- Last gear of a micro servo: turns the output, 0.078 N m at stall, and the angle sensor. 200,000 a year; our hobs start at module 0.3.
- Datum: lower thrust face on the output axis, z up.
- Pinion: 13 teeth, module 0.2, 20°, shift +0.3, 4.6 mm away toward -x, z = 2.85 to 5.25.
- Nylon bearings: 2.2 mm bore from z = 0 down to -1.05; 4 mm bore from a collar at z = 6.65 up to 8.15. Up to 34 N at stall.
- Sensor shaft: acetal, 1.3 mm, flat 0.35 mm from its axis, reaching z = 1.75. No lost motion.
- Splined shaft from above: 2.8 x 3 mm knurled shank, shoulder at z = 8.15.
- Stops at ±90°: shoulders from 2.4 mm radius outward, above z = 5.4.
- Room: 7.05 mm across above z = 3.3. A 6.36 mm gear on the pinion's axis passes at z = 0.25 to 0.75.

The centres leave 46 - 13 = 33 teeth. They are too fine for our hobs and too heavily loaded for plastic, so the wheel is moulded in steel powder, sintered and hardened. Teeth, journals, stop lug and sensor socket are one piece, with no joints between them to add play.

Both journals are ground in one holding, to 3.98 and 2.18 mm. The stem between is 2.6 mm thick, which lets the 6.36 mm gear pass by about 0.1 mm. A 4.5 mm flange stops 0.1 mm below the collar.

The lug reaches 3.35 mm from the axis. It runs down between teeth opposite the pinion, which never mesh within ±90°, so it leaves no undercut in the mould.

The splined shaft slips through the upper journal and is gripped only below it, in a bore 0.05 mm under its size, so the journal doesn't swell. In the sensor's socket a rib bites 0.05 mm into the acetal and holds it against the flat.

CAD program (build123d, mm):

```python
"""Output wheel. Teeth, both journals, stop lug and the potentiometer's flat are one piece.
stock is what the blank keeps on each journal's radius for grinding; at 0, as here, the wheel is finished.
z = 0 is the underside of the teeth, 3.55 mm above the brief's datum."""

from collections import namedtuple
from math import acos, cos, pi, radians, sin, tan
from build123d import *

BOTTOM_H, MIDDLE_H, COVER_H = 6.5, 8, 4.4
DRAFT = 0.5
LEAD_IN = 0.1
TURRET_H = 4.4
HEAD_H = 0.55
SEAT_H = 0.35
BASE_Z = HEAD_H - SEAT_H
MIDDLE_Z = BASE_Z + BOTTOM_H
DECK_Z = MIDDLE_Z + MIDDLE_H
ROOF_Z = DECK_Z + COVER_H
Stage = namedtuple("Stage", "module pinion wheel shift face backlash")
STAGES = [
    Stage(0.15, 11, 32, 0.3, 0.5, 0.015),
    Stage(0.15, 11, 41, 0.3, 0.5, 0.015),
    Stage(0.15, 11, 41, 0.3, 0.6, 0.015),
    Stage(0.2, 10, 29, 0.35, 1.0, 0.006),
    Stage(0.2, 13, 33, 0.3, 1.6, 0.006),
]
PRESSURE_ANGLE, DEDENDUM = 20, 1.35
DECK_GAP = 0.15
WHEEL_GAP = 0.25
WHEEL_Z = [DECK_Z + DECK_GAP + sum(s.face + WHEEL_GAP for s in STAGES[:k]) for k in range(4)] + [ROOF_Z - 0.2]
RUN_PLAY = 0.02
BREAK = 0.05
SPLINE_L = 3
BEARING_D, FLANGE_D, FLANGE_H = 4, 4.5, 1.4
FOOT_D = 2.2
FOOT_L = 1.0
STEM_D = 2.6
SHANK_D = 2.8
SHANK_L = 3
SHANK_ROOM = 0.1
KNURL_L = 1.5
KNURL_GRIP = 0.05
BITE, BITE_R = 0.05, 0.2  # how far the socket's rib sinks into the potentiometer's shaft, and its radius
LUG_W, LUG_R, LUG_BLEND = 1.2, 3.35, 0.55
RECESS_D, RECESS_H = 5.0, 0.8
FOOT_Z = WHEEL_Z[1] - WHEEL_GAP
TIP_Z = ROOF_Z + TURRET_H + SPLINE_L
FLANGE_Z = WHEEL_Z[4] + STAGES[4].face + FLANGE_H
POT_SHAFT_D = 1.3
POT_FLAT = 0.35
UP = (Align.CENTER, Align.CENTER, Align.MIN)
DOWN = (Align.CENTER, Align.CENTER, Align.MAX)


def level(z):
    return Plane.XY.offset(z)


def lean(height):
    """What a drafted wall loses over that height."""
    return height * tan(radians(DRAFT))


def bore(x, y, z, d, depth, lead_in=LEAD_IN):
    """A hole from z, upward or downward by depth, with a chamfer at its mouth."""
    r, way = d / 2, 1 if depth > 0 else -1
    with BuildPart() as hole:
        with Locations(Plane((x, y, z), z_dir=(0, 0, way))):
            Cylinder(r, abs(depth), align=UP)
            if lead_in:
                Cone(r + lead_in, r, lead_in, align=UP)
    return hole.part


def polar(r, angle):
    return r * cos(angle), r * sin(angle)


def teeth_outline(stage, teeth, shift):
    """Involute teeth with round roots, the first on +X."""
    module, alpha, pitch = stage.module, radians(PRESSURE_ANGLE), 2 * pi / teeth
    pitch_r = module * teeth / 2
    base_r, root_r, tip_r = pitch_r * cos(alpha), pitch_r - (DEDENDUM - shift) * module, pitch_r + (1 + shift) * module
    thickness = module * (pi / 2 + 2 * shift * tan(alpha)) - stage.backlash

    def flank(r, side, k):
        roll = acos(min(base_r / r, 1))
        return Vector(polar(r, k * pitch + side * (thickness / (2 * pitch_r) + tan(alpha) - alpha - tan(roll) + roll)))

    start, edges = root_r + 0.3 * module, []
    for k in range(teeth):
        edges += [Edge.make_spline([flank(start + (tip_r - start) * i / 6, side, k) for i in range(7)]) for side in (-1, 1)]
        edges.append(Edge.make_three_point_arc(flank(tip_r, -1, k), polar(tip_r, k * pitch), flank(tip_r, 1, k)))
        edges.append(Edge.make_three_point_arc(flank(start, 1, k), polar(root_r, (k + 0.5) * pitch), flank(start, -1, k + 1)))
    return Face(Wire(edges))


def wheel_outline(stage):
    return teeth_outline(stage, stage.wheel, -stage.shift)


def flatted(d, flat):
    """A round with one flat, on +X."""
    with BuildSketch() as outline:
        Circle(d / 2)
        with Locations((flat + d / 2, 0)):
            Rectangle(d, d, mode=Mode.SUBTRACT)
    return outline.sketch


def flange_outline():
    """The output wheel's thrust flange, with the stop lug on +X."""
    with BuildSketch() as outline:
        Circle(LUG_R)
        Rectangle(2 * LUG_R, LUG_W, align=(Align.MIN, Align.CENTER), mode=Mode.INTERSECT)
        Circle(FLANGE_D / 2)
        fillet(outline.vertices().filter_by_position(Axis.X, 0, FLANGE_D / 2), LUG_BLEND)
    return outline.sketch


def socket_outline():
    """A rib holds the potentiometer's softer shaft against the flat, and takes up the scatter of both without lost motion."""
    with BuildSketch() as outline:
        add(flatted(POT_SHAFT_D + RUN_PLAY, POT_FLAT))
        with Locations((BITE - BITE_R - POT_SHAFT_D / 2, 0)):
            Circle(BITE_R, mode=Mode.SUBTRACT)
    return outline.sketch


def output_levels():
    """Of the output wheel, from the underside of its teeth: the foot's end, its shoulder, the flange's top and the journal's."""
    return [z - WHEEL_Z[4] for z in (FOOT_Z - FOOT_L, FOOT_Z, FLANGE_Z, TIP_Z - SPLINE_L)]


stock = 0

face, (end, shoulder, _, top) = STAGES[4].face, output_levels()
with BuildPart() as part:
    extrude(wheel_outline(STAGES[4]), face)
    # The lug runs down between teeth that never come into mesh, so that it leaves no undercut
    extrude(flange_outline(), face + FLANGE_H)
    Cylinder(RECESS_D / 2, RECESS_H, align=UP, mode=Mode.SUBTRACT)
    with Locations((0, 0, face)):
        Cylinder((BEARING_D - RUN_PLAY) / 2 + stock, top - face, align=UP)
    with Locations((0, 0, shoulder)):
        Cone(STEM_D / 2, STEM_D / 2 + lean(RECESS_H - shoulder), RECESS_H - shoulder, align=UP)
        Cylinder((FOOT_D - RUN_PLAY) / 2 + stock, FOOT_L, align=DOWN)
    chamfer(part.edges().group_by(Axis.Z)[0] + part.edges().group_by(Axis.Z)[-1], LEAD_IN + stock)
    # The output shaft slips through the journal, and is gripped below it, so that the journal doesn't swell
    add(bore(0, 0, top, SHANK_D + RUN_PLAY, KNURL_L - SHANK_L), mode=Mode.SUBTRACT)
    add(bore(0, 0, top + KNURL_L - SHANK_L, SHANK_D - KNURL_GRIP, -KNURL_L - SHANK_ROOM, (KNURL_GRIP + RUN_PLAY) / 2), mode=Mode.SUBTRACT)
    extrude(level(end) * socket_outline(), top - end, mode=Mode.SUBTRACT)
    with Locations((0, 0, end)):
        Cone(POT_SHAFT_D / 2 + LEAD_IN, POT_FLAT - BREAK, FOOT_L / 2, align=UP, mode=Mode.SUBTRACT)

result = part.part
```
